Cables for 800 A at 50 Hz enter a switch cabinet from below through a floor opening 514 mm wide and 250 mm deep, and this part closes it; each installer takes it off and drills it for the cable glands of his site. Measured from the opening's centre, ten 4.8 mm screws hold it from below at (±92, ±143), (±274, 0) and (±274, ±133) mm, and it must press a foam gasket, which reaches 285 mm sideways and 155 mm to front and back, from 3 to 2 mm. The cabinet's underside ends 300 mm to either side, 211 mm in front and 169 mm behind; the panel stands in plant rooms at up to 40 °C, must reach IP54, and is built 500 times a year.

Nobody knows beforehand which cables a site has, so the plate is left plain: any part of the 514 x 250 mm opening can take a gland. It is cut by laser from 3 mm aluminium EN AW-5754, which ordinary hole saws and punches get through, and powder coated. As it comes off downward, it can be drilled away from the cabinet, and the chips stay out of the switchgear.

It measures 570 x 310 mm and so covers the whole gasket. The ten holes lie outside the opening and are at most 184 mm apart, which spreads the pressure on the foam. At 5.5 mm they leave 0.35 mm round each screw for the tolerances of two coated sheets, and they leave 8 mm or more of metal to the plate's edge. It has no folds, because the gasket needs only a flat face. The corners have a radius of 6 mm.

The plate is of aluminium because steel is magnetic, and so wouldn't be safe for every site. Where a circuit comes in single-core cables, each in a gland of its own, a steel plate would close a ring round each of them: 800 A in a 50 mm hole make 800 / (π x 0.05 m) = 5.1 kA/m at its edge, which nearly saturates mild steel and would heat the plate, the glands and the cables. The glands of such cables must be of brass or plastic too, as one of steel would be a ring itself. Aluminium isn't magnetic, is as easy to drill, and at 3 mm is no less stiff against the foam than the cabinet's 1.9 mm steel sheet (70 x 3³ = 1890 against 210 x 1.9³ = 1440).

CAD program (OpenSCAD, mm):

```openscad
// Gland plate.

$fn = 96;

CLEAR_5 = 5.5;
GLAND_T = 3;  // aluminium EN AW-5754: steel would heat up round single-core cables
GLAND_PLATE = [570, 310];
GLAND_R = 6;
GLAND_SCREWS = concat(
    [for (x = [-92, 92], y = [-143, 143]) [x, y]],
    [for (x = [-274, 274], y = [-133, 0, 133]) [x, y]]
);
eps = 0.01;

module rounded_rect(size, r) {
    offset(r) square([size[0] - 2 * r, size[1] - 2 * r], center = true);
}

difference() {
    linear_extrude(GLAND_T) rounded_rect(GLAND_PLATE, GLAND_R);
    for (p = GLAND_SCREWS)
        translate([p[0], p[1], -eps]) cylinder(d = CLEAR_5, h = GLAND_T + 2 * eps);
}
```
